- Job: a complete disposable 1.5 ml centrifuge tube with a leakproof snap cap that cannot be lost. Shut, it keeps at least 0.1 ml of air above 1.5 ml.
- Datum: the rim's top face. The tip lies 39 to 40.6 mm below it, and the ware's wells are conical over the lowest 18 mm.
- Hangs by a rim nominally 13 mm across and 1.2 mm thick in holes of 11.0 to 11.6 mm; neighbours stand 13.5 mm apart across a rack.
- Pipette collars of 8.8 mm enter the mouth; needles pierce the shut cap.
- Spin: 25,000 x g at 45 degrees, full of liquid at 1.2 g/ml, about 420 N along the tube.
- Thumb: up to 40 N to shut, 25 N to open.
- -80 °C shut, 121 °C open; water, ethanol, dilute bleach. Contents visible, volumes marked, room to write.
- Empty mass up to 1.2 g.
- 20 million a year.

A cap that cannot be lost, at 20 million a year, points to one injection moulding with a living hinge. Clear medical polypropylene folds without breaking and stands 121 °C.

The hole fixes the outside, so the wall decides both volume and strength. At 0.7 mm, 1.68 ml fits under the plug, and 420 N on 21.9 mm² under the collar gives 19 MPa, against a yield of about 35.

The plug's 9.3 mm lip snaps past a 9.06 mm ring, which still clears the pipette collar, and seals on the ring's sloping underside. The plug is hollow so that it can flex. A ridge on the cap lands on the flange as the stop.

The tab is 1.55 mm thick at its root, which keeps 25 N of thumb at about 22 MPa. A spot thinned to 0.7 mm takes the needle.

The strap's web, 0.3 mm thick and 1.5 mm long, takes the fold between two tapered arms. Cap and strap are moulded flat, so plug and bore leave the tool in one direction.

The part in CadQuery (millimetres):

```python
"""Tube, upright with its cap open. z = 0 is the underside of the tip; the brief's datum, the rim's top face, is at z = LENGTH."""

from math import hypot, pi, radians, tan
import cadquery as cq

LENGTH = 39.6
FLANGE_D, FLANGE_T = 13.1, 1.2
COLLAR_D, COLLAR_H, COLLAR_STEP = 10.8, 3.5, 0.1
BARREL_D, SHOULDER_D, SHOULDER_R, CONE_H = 10.65, 10.3, 15, 18
TIP_D, TIP_H, TIP_R = 4.9, 1.1, 1.8
WALL, TIP_WALL, CORNER_R = 0.7, 0.8, 0.25
DRAFT = 0.6  # degrees, on collar, flange and strap
FLOOR, FLOOR_DISH, FLOOR_R = 1, 0.6, 1  # inside of the tip
MOUTH_D, LEAD_IN, LEAD_IN_R, THROAT_D = 10.4, 1.1, 1.5, 9.3
RING_D, RING_AT, RING_R = 9.05, 2.9, 0.5  # depths run from the rim
BORE_D, BORE_AT = 9.25, 3.3
CAP_L, CAP_W, CAP_T, CAP_DRAFT = 17, 13.2, 1.1, 0.05
CAP_OFFSET, TAB_R = 1.3, 0.3  # the oval's centre lies so far from the plug's axis
RIDGE_W, RIDGE_H, RIDGE_END, PAD_AT = 0.5, 0.6, 4.5, 6.2
TAB_ROOT_T, TAB_TIP_T, TAB_RUN_OUT = 1.55, 1.1, 1.5  # the tab is thickest at the plug, and runs out beside it
PLUG_H, ROOT_D, ROOT_R, NECK_D, NECK_AT = 4.3, 9.1, 0.3, 9, 3.3
LIP_D, LIP_AT, NOSE_D = 9.3, 3.9, 8.9  # the seal, 0.25 over the ring and 0.13 over its seat
HOLLOW_D, HOLLOW_NECK_D, HOLLOW_MOUTH_D = 7.7, 7.8, 8.3  # the hollow flares with the lip, which keeps the neck's wall
SPOT_D, SPOT_FLOOR_D = 5, 4.6
SPOT_DEPTH = 0.4  # thinned for a needle
SPAN = 21.6  # from the tube's axis to the plug's
STRAP_W, WEB_L, WEB_T, WEB_R = 3.4, 1.5, 0.3, 2
TICKS_ML, LINES_ML = (0.1, 0.5, 1.0, 1.5), (0.25, 1.25)
MARK_W, MARK_H, LINE_ANGLE, TICK_ANGLE = 0.5, 0.05, 35, 63
PATCH_FROM, PATCH_ANGLE = 22, 37
SLOPE = tan(radians(DRAFT))
FLANGE_Z, COLLAR_Z = LENGTH - FLANGE_T, LENGTH - COLLAR_H
BARREL_Z, BORE_Z = COLLAR_Z - COLLAR_STEP, LENGTH - BORE_AT
CAP_Z = FLANGE_Z + CAP_T  # the cap's inner face
TAB, HEEL = CAP_L / 2 + CAP_OFFSET, CAP_L / 2 - CAP_OFFSET  # from the plug's axis to the cap's two ends
HINGE_X = -SPAN / 2


def taper_r(z, shoulder_d, other_z, other_d):
    return (shoulder_d + (other_d - shoulder_d) * (z - CONE_H) / (other_z - CONE_H)) / 2


def outer_r(z):
    return taper_r(z, SHOULDER_D, TIP_H, TIP_D) if z < CONE_H else taper_r(z, SHOULDER_D, BARREL_Z, BARREL_D)


def inner_r(z):
    end = (TIP_H, TIP_D - 2 * TIP_WALL) if z < CONE_H else (BORE_Z, BORE_D)
    return taper_r(z, SHOULDER_D - 2 * WALL, *end)


def level(ml, step=0.01):
    """The height to which so many millilitres fill the tube."""
    z, filled = FLOOR + FLOOR_DISH / 2, 0
    while filled < 1000 * ml:
        z, filled = z + step, filled + pi * inner_r(z) ** 2 * step
    return round(z, 1)


def bend(start, heading, end):
    """The midpoint of the arc that leaves start along a unit heading and runs to end."""
    dx, dy = end[0] - start[0], end[1] - start[1]
    chord = hypot(dx, dy)
    scale = 0.5 / (1 + (heading[0] * dx + heading[1] * dy) / chord)
    return start[0] + scale * (dx + chord * heading[0]), start[1] + scale * (dy + chord * heading[1])


def body():
    tip, floor = (TIP_D / 2, TIP_H), (inner_r(FLOOR + FLOOR_DISH), FLOOR + FLOOR_DISH)
    shoulder, inner_shoulder = (outer_r(CONE_H), CONE_H), (inner_r(CONE_H), CONE_H)
    neck, rim = (COLLAR_D / 2 + (FLANGE_Z - COLLAR_Z) * SLOPE, FLANGE_Z), (FLANGE_D / 2 - FLANGE_T * SLOPE, LENGTH)
    throat, ring, bore = (THROAT_D / 2, LENGTH - LEAD_IN), (RING_D / 2, LENGTH - RING_AT), (BORE_D / 2, BORE_Z)
    outline = (
        cq.Workplane("XY")
        .moveTo(0, 0)
        .threePointArc(bend((0, 0), (1, 0), tip), tip)
        .lineTo(*shoulder)
        .lineTo(BARREL_D / 2, BARREL_Z)
        .lineTo(COLLAR_D / 2, COLLAR_Z)
        .lineTo(*neck)
        .lineTo(FLANGE_D / 2, FLANGE_Z)
        .lineTo(*rim)
        .lineTo(MOUTH_D / 2, LENGTH)
        .lineTo(*throat)
        .lineTo(*ring)
        .lineTo(*bore)
        .lineTo(*inner_shoulder)
        .lineTo(*floor)
        .threePointArc(bend((0, FLOOR), (1, 0), floor), (0, FLOOR))
        .close()
    )
    wall = cq.Sketch().face(outline.val())
    for point, radius in ((tip, TIP_R), (floor, FLOOR_R), (shoulder, SHOULDER_R), (inner_shoulder, SHOULDER_R),
                          (neck, CORNER_R), (throat, LEAD_IN_R), (ring, RING_R), (bore, CORNER_R)):
        wall = wall.vertices(cq.selectors.NearestToPointSelector((*point, 0))).fillet(radius).reset()
    part = cq.Workplane("XZ").placeSketch(wall).revolve(360, (0, 0, 0), (0, 1, 0))

    # Writing patch: it runs out in the collar's step, so it has no undercut
    ends = ((PATCH_FROM, MARK_H), (COLLAR_Z, MARK_H), (COLLAR_Z, -WALL / 2), (PATCH_FROM, -WALL / 2))
    patch = (
        cq.Workplane("XZ")
        .polyline([(outer_r(z) + out, z) for z, out in ends])
        .close()
        .revolve(2 * PATCH_ANGLE, (0, 0, 0), (0, 1, 0))
        .rotate((0, 0, 0), (0, 0, 1), 90 - PATCH_ANGLE)
    )
    part = part.union(patch)

    # Level lines and pairs of ticks, with sloping flanks that slip out of the cavity
    marks = [(ml, -LINE_ANGLE, 2 * LINE_ANGLE) for ml in LINES_ML]
    marks += [(ml, start, TICK_ANGLE - LINE_ANGLE) for ml in TICKS_ML for start in (-TICK_ANGLE, LINE_ANGLE)]
    for ml, start, arc in marks:
        z = level(ml)
        profile = (
            wall.moved(cq.Location((MARK_H, 0, 0)))
            .push([(outer_r(z) - WALL / 4, z)])
            .regularPolygon(MARK_W / 2 + WALL / 4, 4, mode="i")
        )
        mark = (
            cq.Workplane("XZ")
            .placeSketch(profile)
            .revolve(arc, (0, 0, 0), (0, 1, 0))
            .rotate((0, 0, 0), (0, 0, 1), start - 90)
        )
        part = part.union(mark)
    return part


def oval(z, inset):
    return cq.Workplane("XY", origin=(-CAP_OFFSET, 0, z)).ellipse(CAP_L / 2 - inset, CAP_W / 2 - inset)


def oval_loft(bottom, top):
    return cq.Workplane(obj=cq.Solid.makeLoft([bottom.val(), top.val()], True))


def cap():
    """Plug upward, with the plate's inner face at z = 0 and the tab toward -x."""
    # Plate, ridge and tapered tab
    tab_root = (-RIDGE_END, TAB_ROOT_T - CAP_T)
    ramp = (
        cq.Workplane("XZ")
        .polyline([(-TAB_RUN_OUT, 0), tab_root, (-TAB, tab_root[1]), (-TAB, 0)])
        .close()
        .extrude(CAP_W, both=True)
    )
    recess = (
        oval_loft(oval(0, RIDGE_W + CAP_DRAFT), oval(RIDGE_H, RIDGE_W))
        .edges("<Z")
        .fillet(CORNER_R)
        .cut(ramp)
        .union(cq.Workplane("XY").circle((ROOT_D + HOLLOW_D) / 4).extrude(PLUG_H))
    )
    above_tab = (
        cq.Workplane("XZ")
        .polyline([tab_root, (-RIDGE_END, PLUG_H), (-TAB, PLUG_H), (-TAB, TAB_TIP_T - CAP_T)])
        .close()
        .extrude(CAP_W, both=True)
    )
    part = (
        oval_loft(oval(-CAP_T, 0), oval(RIDGE_H, CAP_DRAFT))
        .cut(recess)
        .cut(above_tab)
        .edges("<X")
        .fillet(TAB_R)
    )

    # Landing pad, which ends within the ridge
    pad_end = HEEL - 0.75 * RIDGE_W
    pad = (
        cq.Workplane("XY", origin=((PAD_AT + pad_end) / 2, 0, 0))
        .rect(pad_end - PAD_AT, STRAP_W)
        .extrude(RIDGE_H, taper=DRAFT)
    )
    part = part.union(pad)

    # Hollow plug with its sealing lip
    root, neck, lip, nose = (ROOT_D / 2, 0), (NECK_D / 2, NECK_AT), (LIP_D / 2, LIP_AT), (NOSE_D / 2, PLUG_H)
    inner_foot, inner_root = (HOLLOW_D / 2 - CORNER_R, 0), (HOLLOW_D / 2, CORNER_R)
    plug = (
        cq.Workplane("XZ")
        .moveTo(*inner_foot)
        .lineTo(*root)
        .lineTo(*neck)
        .threePointArc(bend(lip, (0, -1), neck), lip)
        .threePointArc(bend(lip, (0, 1), nose), nose)
        .lineTo(HOLLOW_MOUTH_D / 2, PLUG_H)
        .lineTo(HOLLOW_NECK_D / 2, NECK_AT)
        .lineTo(*inner_root)
        .threePointArc(bend(inner_foot, (1, 0), inner_root), inner_foot)
        .close()
        .revolve(360, (0, 0, 0), (0, 1, 0))
    )
    part = part.union(plug)
    shank = part.faces("%CONE").sort(lambda face: face.Area())[-1]
    part = shank.edges().filter(lambda edge: edge.BoundingBox().zmax < RIDGE_H).fillet(ROOT_R)

    # Piercing spot
    cone = cq.Solid.makeCone(SPOT_FLOOR_D / 2, SPOT_D / 2, SPOT_DEPTH, cq.Vector(0, 0, -SPOT_DEPTH))
    return part.cut(cq.Workplane(obj=cone).edges("<Z").fillet(CORNER_R))


in_flange, in_cap = -(FLANGE_D + COLLAR_D) / 4, PAD_AT - SPAN
web = [(HINGE_X + side * WEB_L / 2, FLANGE_Z + WEB_T) for side in (1, -1)]
strap = (
    cq.Workplane("XZ")
    .polyline([(in_flange, FLANGE_Z), (in_flange, LENGTH), (-FLANGE_D / 2, LENGTH), *web,
               (HEEL - SPAN, CAP_Z), (in_cap, CAP_Z), (in_cap, FLANGE_Z)])
    .close()
    .extrude(STRAP_W / 2, both=True)
    .edges(cq.selectors.BoxSelector((HINGE_X - WEB_L, -STRAP_W / 4, FLANGE_Z + WEB_T / 2),
                                    (HINGE_X + WEB_L, STRAP_W / 4, LENGTH)))
    .fillet(WEB_R)
)

# The strap's sides have draft
top_w = STRAP_W - 2 * FLANGE_T * SLOPE
section = (
    cq.Workplane("YZ")
    .polyline([(-STRAP_W / 2, FLANGE_Z), (STRAP_W / 2, FLANGE_Z), (top_w / 2, LENGTH), (-top_w / 2, LENGTH)])
    .close()
    .extrude(-SPAN)
)
strap = strap.intersect(section)

result = strap.union(body()).union(cap().translate((-SPAN, 0, CAP_Z)))
```
